Design the outer side wall of a valve cabinet on a drilling rig. Fitters reach an oil-mist lubricator through it.

Coordinates are forward and up, in mm, from the cabinet's rear bottom edge. The bent roof sheet's inside face runs through (3, 0), (3, 497), (241, 596), (459, 596) and (639, 504), with a 4 mm inside radius at its bends. The base plate ends 605 forward.

The lubricator's centre is at (205, 262). Its body is 144 wide and 330 high, its foot 200 wide and 276 high, and a filler adds 22 on top. It must come out through the wall.

A flat cover closes the opening with M6 screws at (340, 47), (290, 47), (340, 547), (30, 47) and (30, 457). Nobody can hold a nut inside. Sixty a year, in wet and dust.

The wall is a flat blank of 3 mm S235, laser-cut, welded to the base and roof sheet, and painted.

Its edge follows the roof sheet's inside with 0.2 to 0.6 mm of gap, growing to 0.8 mm at the sharpest bend and 1 mm at the front end, so the blank locates the sheet for welding. At the sharpest bend its corner has a 6 mm radius, to clear the sheet's inside radius.

The opening is 260 mm wide and 387 mm high. It runs from 55 to 315 mm forward and from 72 to 459 mm up. The lubricator's foot passes with 10 mm at its front edge, and the filler clears the top by about 10 mm. The corners are rounded to 20 mm.

The five cover screws need threads that stay in place. Each gets an 8.7 mm hole for a self-clinching M6 nut, pressed in from behind before the wall is welded. The holes lie outside the opening, so the cover overlaps its whole edge.

The part in CadQuery (millimetres):

```python
"""Cabinet outer wall. x runs backward and z up, from the rig's origin; the cabinet's rear bottom edge is at x = -795, z = 913."""

import cadquery as cq

T3 = 3.04
CLINCH = 8.7
CABINET_Z = 913
CABINET_WALL = [(-1400, CABINET_Z), (-1428, 945), (-1428, 1419), (-1254, 1508.5), (-1036, 1508.5), (-798.2, 1409.5), (-798.2, CABINET_Z)]
CABINET_SCREWS = [(-1135, 960), (-1085, 960), (-1135, 1460), (-825, 960), (-825, 1370)]


def rect(u0, u1, v0, v1, r):
    """A plate with rounded corners, centred on y = 0."""
    return (
        cq.Workplane("XZ")
        .center((u0 + u1) / 2, (v0 + v1) / 2)
        .rect(u1 - u0, v1 - v0)
        .extrude(T3 / 2, both=True)
        .edges("|Y")
        .fillet(r)
    )


wall = (
    cq.Workplane("XZ")
    .polyline(CABINET_WALL)
    .close()
    .pushPoints(CABINET_SCREWS)
    .circle(CLINCH / 2)
    .extrude(T3 / 2, both=True)
    .edges(cq.selectors.NearestToPointSelector((-798.2, 0, 1409.5)))
    .fillet(6)
    .cut(rect(-1110, -850, 985, 1372, 20))
)

result = wall
```
